Two 100 V battery packs lie side by side under a metal equipment tray, with their terminal posts coming up through it. A mechanic's key must never bridge a post to the tray or to its neighbour, even with the outer cover off.

- Datum: the tray's top, midway between the packs, on the line through the posts' axes.
- Posts: 20 mm across, at x = ±32 (minus) and ±94 (plus), with their tops 22 mm up. Lugs and a link are screwed onto them with M8 screws. The link joins the minus posts and ends at x = ±42. The lugs sit on both plus posts and on the minus post at x = +32. Their bare barrels are 19 mm across and run from 16 to 46 mm behind the posts' axes (+y).
- The tray is 3 mm thick and has 24.6 mm holes round the posts. The packs' tops are 6 mm below the datum.
- The cover leaves 216.6 mm across, 30.6 mm along and 45.3 mm of height.
- The part stays in place while the lugs are undone. It carries no load but a slipping key.
- Dry, and warm from the packs.
- Needed: 40 a year.

Each post gets a sleeve, and each plus post a wall between it and the minus post beside it. One printed piece of PA12, which insulates, does both and can't be put back half complete.

The sleeves have a 21 mm bore and 1.6 mm walls, so they pass through the tray's holes with 0.2 mm all round. They start 1.5 mm below the tray's underside, which covers the metal edge, and end 1.5 mm under the posts' tops, so the lugs sit on metal and not on nylon.

The two walls stand at x = ±63, halfway between the posts, 2.4 mm thick. They rise 45 mm, just short of the cover and 23 mm above the posts, so a key laid across the posts themselves meets nylon first.

A base plate of 216 x 30 x 1.6 mm joins everything, covers the tray round the posts and gives a face for gluing.

The guard alone doesn't meet the need. The lugs' bare barrels run 31 mm past the walls' ends, and a key laid across them joins plus to minus. A key that leans on a lug's front end clears the sleeve and touches bare tray 22 mm from the post's axis, 7 mm beyond the plate. So two things go with it. The designer of the battery leads is asked for heat-shrink sleeving 1 mm thick on each lug, from 13 mm behind the post's axis onto the cable's insulation. The aircraft's tool kit gets insulated hex keys for all screws that are turned with the cover off, 5 mm for the lugs' and 3 mm for the tray's own M5 screws, each bare for no more than 15 mm at its tip. With both, the need is met for these insulated keys, but not for every key: bare metal on a post starts 20.5 mm above the tray (22 - 1.5), and a plus post stands 42 mm from the link's end (94 - 10 - 42), so such a tip can't bridge either. A plain key still can, and must not be used there.

The part in CadQuery (millimetres):

```python
"""Terminal guard. It stays on the tray while the lugs are undone, covers the edges of the tray's holes and parts the plus posts from the minus posts.
Sleeving on the lugs and insulated keys go with it: alone it doesn't stop every key.

The tray's top, the brief's datum, is at z = 62 here.
"""

import cadquery as cq

SIDES = (1, -1)
PRINT_WALL = 2.4
PACK_X = (7, 119)
PACK_Z = (-78, 56)
TERMINAL_X = 31
TERMINAL_TOP = 84
TERMINAL_D = 20
GUARD_WALL = 1.6
GUARD_HALF = (108, 15)
GUARD_TOP = 107
FOAM_GAP = 3
TRAY_T = 3
TRAY_Z = PACK_Z[1] + FOAM_GAP + TRAY_T

MINUS_POST_X, PLUS_POST_X = (sum(PACK_X) / 2 - hand * TERMINAL_X for hand in SIDES)
POST_XS = [hand * x for hand in SIDES for x in (MINUS_POST_X, PLUS_POST_X)]
SLEEVE_D = TERMINAL_D + 1 + 2 * GUARD_WALL

half, deep = GUARD_HALF
plate = (
    cq.Workplane("XY", origin=(0, 0, TRAY_Z))
    .rect(2 * half, 2 * deep)
    .extrude(GUARD_WALL)
    .edges("|Z")
    .fillet(2)
)
walls = (
    cq.Workplane("XY", origin=(0, 0, TRAY_Z))
    .pushPoints([(hand * sum(PACK_X) / 2, 0) for hand in SIDES])
    .rect(PRINT_WALL, 2 * deep)
    .extrude(GUARD_TOP - TRAY_Z)
)

posts = cq.Workplane("XY", origin=(0, 0, PACK_Z[1] + 1.5)).pushPoints([(x, 0) for x in POST_XS])
sleeve_length = TERMINAL_TOP - PACK_Z[1] - 3
sleeves = posts.circle(SLEEVE_D / 2).extrude(sleeve_length)
bores = (
    cq.Workplane("XY")
    .pushPoints([(x, 0) for x in POST_XS])
    .circle((TERMINAL_D + 1) / 2)
    .extrude(GUARD_TOP)
)

result = plate.union(walls).union(sleeves).cut(bores)
```
